A satellite's tape recorder slows its record motor from 4,125 rpm to about 59 rpm with two flat belts, and this part stands between them. The motor's pulley is 6 mm across, and the capstan's slow pulley is 50 mm. Two plates face each other 20 mm apart, each with a 4 × 9 × 4 mm ball bearing let in flush. Measured down from the upper plate, the motor's belt runs at 5.2 mm and the capstan's at 16.4 mm. Both belts are 3.6 mm wide film, 0.025 mm thick, with 1.8 N in each strand. A flywheel of 27.2 mm radius turns 57.5 mm away on the upper belt's level. The motor gives only 0.18 mN m, and any wobble shows up in the recording. Three a year, in vacuum.

The whole reduction is 69:1, so I split it into two equal steps of 50:6. The motor's belt drives a 50 mm wheel, and a 6 mm barrel on the same shaft drives the capstan's belt. At 50 mm the wheel passes the flywheel by about 5 mm.

Shaft and both pulleys are turned in one piece. Separate wheels pressed on a shaft would each add their own runout, and that would be heard on the tape. Aluminium keeps the wheel light for such a weak motor to bring up to speed. I choose 7075 for the slim 4 mm journals; they sit in the bearings' inner rings and don't rub.

The large rim is 4.6 mm wide and crowned by 0.12 mm in radius, which keeps the belt in the middle. The barrel is plain and 11.5 mm long. Collars of 5.4 mm bear only on the inner rings, with 0.1 mm of end play.

The model, in CadQuery:

```python
"""Idler."""

import cadquery as cq

END_SHAKE = 0.1
BELT_ROOM = 20
SHAFT_D = 4
BEARING_W = 4
SLOW_D = 50
SMALL_D = 6
BELT_LEVELS = (-5.2, -16.4)
CROWN = 0.12


def crowned(d, low, high, belt):
    """A rim that keeps its belt in the middle."""
    return (d / 2 - CROWN, low), (d / 2, belt - 1.1), (d / 2, belt + 1.1), (d / 2 - CROWN, high)


journal, low = SHAFT_D / 2, -BELT_ROOM + END_SHAKE
idler = (
    cq.Workplane("XZ")
    .polyline([
        (0, low - BEARING_W),
        (journal - 0.3, low - BEARING_W),
        (journal, low - BEARING_W + 0.3),
        (journal, low),
        (2.7, low),
        (2.7, -19),
        (SMALL_D / 2, -19),
        (SMALL_D / 2, -7.5),
        *crowned(SLOW_D, -7.5, -2.9, BELT_LEVELS[0]),
        (2.7, -2.9),
        (2.7, 0),
        (journal, 0),
        (journal, BEARING_W - 0.3),
        (journal - 0.3, BEARING_W),
        (0, BEARING_W),
    ])
    .close()
    .revolve(360, (0, 0), (0, 1))
)

result = idler
```
